Five air hoses cross the cuff of a therapy glove, and a tug on them must not reach the fittings at the fingers. I need the lower half of the clamp that stops this.

The hoses are polyurethane, 5 mm outside and 3 mm bore, side by side at 6.2 mm pitch. They must stay open to air. The part sits on 2 mm neoprene cloth, its datum face. A cover, 16 mm along the hoses and 52 mm across, closes it 7.6 mm above the cloth. Two 2.2 x 8 mm tapping screws hold the cover, 20 mm either side of the middle hose. Their heads seat 10.2 mm above the cloth, and round each screw the cover has a recess 5 mm wide and 1 mm deep.

The hoses' plug pulls out of its socket at about 25 N, so that is the largest tug. The glove is hand washed. We need 20,000 a year.

The base is a shallow ABS box, injection-moulded: stiff, unharmed by washing, and good for self-tapping screws.

Each hose drops from above into a slot 4.2 mm wide in both end walls. That pinches it by 0.8 mm, enough to grip while the 3 mm bore stays open. The slots have rounded floors and flared mouths, and 2 mm of wall remains between them. How much the pinch holds should be tested.

A rim 3.5 mm wide and 1.5 mm thick surrounds the box. It has two rows of eight 1.3 mm stitch holes, so a 25 N tug puts about 1.6 N on each.

Two 4.6 mm bosses rise to 8.6 mm and enter the cover's recesses, which locates it. From the head's seat the screws reach 6.4 mm into 1.76 mm pilot holes.

The walls are 2 mm thick with 1 degree of draft, and the part is open on one side. The slots run out at the top, so the mould needs no slides.

The model, in FreeCAD:

```python
"""Retainer base. Its face on the cloth is at Z = 0, and it rises from there toward -Z. X runs along the hoses.
DIGITS serves here only for the number of hoses and their order."""

import math

import FreeCAD as App
import Part
from FreeCAD import Vector

LEAD_IN, DRAFT = 0.3, 1.0
DIGITS = ("thumb", "index", "middle", "ring", "little")
HOSE_D = 5.0
PORT_PITCH = 6.2
LANES = range(len(DIGITS))
RETAINER_L, RETAINER_W, RETAINER_WALL, RETAINER_R = 16.0, 52.0, 2.0, 4.0
BASE_H = 7.6
HOSE_DROP = 5.0
SLOT_W = 4.2
SEW_RIM, FLANGE_T, STITCH_D, STITCHES = 3.5, 1.5, 1.3, 8
SCREW_D = 2.2
SCREW_Y = 20.0
BOSS_D = 4.6
BOSS_H = 8.6
INSIDE_R = 0.6


def lane_y(lane):
    """Lane 0 is the thumb's."""
    return (lane - (len(LANES) - 1) / 2) * PORT_PITCH


def hose_slot(y):
    bottom, half = (HOSE_D - SLOT_W) / 2 - HOSE_DROP, SLOT_W / 2

    def point(dy, z):
        return Vector(-RETAINER_L, y + dy, z)

    arc = Part.Arc(point(-half, bottom), point(0, bottom + half), point(half, bottom)).toShape()
    sides = Part.makePolygon([
        point(half, bottom), point(half, 0.5 - BASE_H), point(half + LEAD_IN, -BASE_H),
        point(-half - LEAD_IN, -BASE_H), point(-half, 0.5 - BASE_H), point(-half, bottom),
    ])
    profile = Part.Wire([arc] + sides.Edges)
    return Part.Face(profile).extrude(Vector(2 * RETAINER_L, 0, 0))


def retainer_plan(z, grow=0.0):
    x, y = RETAINER_L / 2 - RETAINER_R, RETAINER_W / 2 - RETAINER_R
    centres = [(x, y), (-x, y), (-x, -y), (x, -y)]
    arcs = [
        Part.makeCircle(RETAINER_R + grow, Vector(cx, cy, z), Vector(0, 0, 1), 90 * i, 90 * (i + 1))
        for i, (cx, cy) in enumerate(centres)
    ]
    edges = []
    for i, arc in enumerate(arcs):
        following = arcs[(i + 1) % 4]
        edges += [arc, Part.makeLine(arc.Vertexes[-1].Point, following.Vertexes[0].Point)]
    return Part.Wire(edges)


slope = math.tan(math.radians(DRAFT))
inside_h = BASE_H - FLANGE_T

flange = Part.Face(retainer_plan(0, SEW_RIM)).extrude(Vector(0, 0, -FLANGE_T))
wall = Part.makeLoft([retainer_plan(-BASE_H), retainer_plan(0, BASE_H * slope)], True, True)
inside = Part.makeLoft(
    [retainer_plan(-BASE_H, -RETAINER_WALL), retainer_plan(-FLANGE_T, -RETAINER_WALL - inside_h * slope)],
    True, True)
base = flange.fuse(wall).removeSplitter().cut(inside)

# Foot of the wall, inside and out
foot = [
    e for e in base.Edges
    if all(abs(v.Z + FLANGE_T) < 1e-3
           and abs(v.X) < RETAINER_L / 2 + 1
           and abs(v.Y) < RETAINER_W / 2 + 1 for v in e.Vertexes)
]
base = base.makeFillet(INSIDE_R, foot)

boss_l = BOSS_H - FLANGE_T
bosses, holes = [], []
for y in (SCREW_Y, -SCREW_Y):
    tip = Vector(0, y, -BOSS_H)
    bosses.append(Part.makeCone(BOSS_D / 2, BOSS_D / 2 + boss_l * slope, boss_l, tip))
    holes.append(Part.makeCylinder(0.8 * SCREW_D / 2, boss_l, tip))
    holes.append(Part.makeCone((SCREW_D + 0.1) / 2, (SCREW_D + 0.1) / 2 - 0.25, 0.25, tip))
base = base.fuse(bosses).removeSplitter()
for hole in holes:
    base = base.cut(hole)

base = base.cut([hose_slot(lane_y(lane)) for lane in LANES])

stitches = [
    Part.makeCylinder(STITCH_D / 2, 2 * FLANGE_T,
                      Vector(side * (RETAINER_L + SEW_RIM) / 2, (i - (STITCHES - 1) / 2) * PORT_PITCH, -FLANGE_T))
    for side in (-1, 1) for i in range(STITCHES)
]
base = base.cut(stitches)

result = base
Part.show(result)
```
